Two forks slide under totes that stand on ledges. Each fork is a stainless tube, 80 wide and 40 high with 4 mm corners and 3 mm walls, and it needs a closed front end.

From the tube's end, measured forward:
- The end must support the tote as far as 145.
- It must stay behind the truck's bumper, whose face is at 175 and gives way by up to 20 before the truck stops.
- Its top continues the tube's top face, which lies 37 mm under the tote on entry.
- The truck may arrive up to 15 mm to one side, and the tip must not catch on ledges or totes.
- People walk past it at knee height.
- It rubs on plastic totes and must leave no paint or rust.
- Sixty trucks a year take two each.

The tip is a solid piece milled from 80 x 40 flat bar in 304, then welded to the tube and polished. A folded and welded nose would have seams just where totes rub, and 120 a year wouldn't repay a forging die.

It is 150 long: 5 past the last point of support and 25 short of the bumper's face. The bumper gives way by 20, so the tip stays 5 behind it when it is pressed; at 157 it would stand 2 beyond, and touch a leg or a wall while the truck still moves. The nose's top edge is rounded by 4, so the level top ends 1 past the last point of support. The sides stay parallel for about 50 mm, then taper toward 40 wide, so a truck that arrives to one side slides past an edge. A 100 radius blends the taper in, and 18 mm corners round the front for passing knees.

The top stays level, to carry the tote to the end. The underside rises 18 over the length, which leaves 22 at the nose and saves weight. The top edges have a 4 mm radius like the tube's corners. The lower edges have the same radius along the sides and round the nose: square ones would be sharp where knees pass, and at the joint their corners would stand 1.7 mm proud of the tube's. The rear face keeps the full 80 x 40 and closes the tube.

The part in CadQuery (millimetres):

```python
"""Fork tip."""

import cadquery as cq

FORK_W = 80
FORK_H = 40
FORK_R = 4
TIP_X = 455
TAPER_X = 517
TIP_END_X = 605  # 5 behind the bumper when that is pressed by 20
TIP_R = 18
TIP_RISE = 18


def both(half):
    """An outline that is symmetric about the x axis, from the corners of its right half."""
    return [*half, *[(x, -y) for x, y in reversed(half)]]


TIP_L = TIP_END_X - TIP_X
TIP_PLAN = both([(0, -FORK_W / 2), (TAPER_X - TIP_X, -FORK_W / 2), (TIP_L, -TIP_R - 2)])

tip = (
    cq.Workplane("XY")
    .workplane(offset=-FORK_H)
    .polyline(TIP_PLAN)
    .close()
    .extrude(FORK_H)
)
tip = tip.edges("|Z and (not <X) and (not >X)").fillet(100)
tip = tip.edges("|Z and >X").fillet(TIP_R)
tip = tip.faces(">Z").edges("not <X").fillet(FORK_R)

underside = (
    cq.Workplane("XZ")
    .polyline([(0, -FORK_H), (2 * TIP_L, -FORK_H), (2 * TIP_L, 2 * TIP_RISE - FORK_H)])
    .close()
    .extrude(FORK_W, both=True)
)
tip = tip.cut(underside)
tip = tip.faces("<Z").edges("not <X").fillet(FORK_R)  # the underside's edges, but not at the joint

result = tip
```
